Two pivot pins on each robot must be kept from creeping out of their holes. We need 800 of these retainers a year, one kind for both places.

Each pin is 50 mm thick and ends flush with a machined round face, 104 mm across, on an iron casting. From the pin's centre, the casting has M8 threads at 38 mm on either side; the pin has one M8 thread in its middle. Nothing may stand beyond the machined face's edge, because the rough casting rises there.

The pins are loaded across, not along. Allow 1 kN either way for creep. Oil mist and dust; a fitter must be able to remove it with one key.

The retainer has to hold the pin both ways, so it is screwed to the casting and to the pin. Three M8 in one line do that, with one key.

A flat plate is enough. I laser cut it from 5 mm S235. With 1 kN in the middle of the 76 mm between the outer screws, the bending moment is 19 N m. About 45 mm of width is left beside the middle hole, which gives roughly 100 MPa.

The outline is a long hexagon, 100 mm from end to end. It is widest in the middle, where it covers the 50 mm pin by nearly 2 mm all round. It tapers to 28 mm at the ends, so its corners stay inside the 104 mm face.

The holes are 9 mm, which takes up small errors between pin and casting. The plate is the same both ways round and either side up, so it can't be fitted wrongly.

The part in build123d (millimetres):

```python
"""Keeper."""

import math
from collections import namedtuple
from build123d import *

Y = Vector(0, 1, 0)
Z = Vector(0, 0, 1)


def clear(thread):
    """ISO 273 medium clearance hole."""
    return {3: 3.4, 4: 4.5, 5: 5.5, 6: 6.6, 8: 9, 10: 11, 12: 13.5, 16: 17.5, 20: 22, 24: 26}[thread]


KEEPER_SCREWS = 38
Sheet = namedtuple("Sheet", "t outline holes tapped slots bends", defaults=[(), (), ()])
BEND_R, BEND_K = 1.5, 0.43  # inside radius in thicknesses; neutral fibre


def allowance(t, angle):
    return math.radians(abs(angle)) * (BEND_R + BEND_K) * t


def leg(sheet, k):
    """Where the flat lies after its first k bends."""
    place = Location()
    for u, angle in sheet.bends[:k]:
        length, centre = allowance(sheet.t, angle), (1 + BEND_R) * sheet.t if angle > 0 else -BEND_R * sheet.t
        place *= Pos(u - length / 2, 0, centre) * Rot(0, -angle, 0) * Pos(-u - length / 2, 0, -centre)
    return place


def fold(sheet):
    """Extrudes a flat blank with its holes, and folds it leg by leg."""
    with BuildSketch(mode=Mode.PRIVATE) as flat:
        Polygon(*[p[:2] for p in sheet.outline], align=None)
        for u, v, r in sheet.outline:
            fillet(flat.vertices().sort_by_distance((u, v))[0], r)
        for u, v, d in (*sheet.holes, *sheet.tapped):
            with Locations((u, v)):
                Circle(d / 2, mode=Mode.SUBTRACT)
        for u, v0, v1, width in sheet.slots:
            with Locations((u, (v0 + v1) / 2)):
                SlotCenterToCenter(v1 - v0, width, rotation=90, mode=Mode.SUBTRACT)
    plate = Solid.extrude(flat.sketch.face(), Z * sheet.t)
    edges = [-1000, *(u + s * allowance(sheet.t, angle) / 2 for u, angle in sheet.bends for s in (-1, 1)), 1000]
    for k, (u0, u1) in enumerate(zip(edges[::2], edges[1::2])):
        straight = (plate & Solid.make_box(u1 - u0, 2000, 100, Plane((u0, -1000, -50)))).solid()
        add(leg(sheet, k) * straight)
        for _, angle in sheet.bends[k:k + 1]:
            hinge = Axis((u1, 0, (1 + BEND_R) * sheet.t if angle > 0 else -BEND_R * sheet.t), Y * -angle)
            add(leg(sheet, k) * Solid.revolve(straight.faces().sort_by(Axis.X)[-1], abs(angle), hinge))


KEEPER = Sheet(5, [(-50, -14, 10), (0, -28, 30), (50, -14, 10), (50, 14, 10), (0, 28, 30), (-50, 14, 10)], [(u, 0, clear(8)) for u in (-KEEPER_SCREWS, 0, KEEPER_SCREWS)])

with BuildPart() as part:
    fold(KEEPER)

result = part.part
```
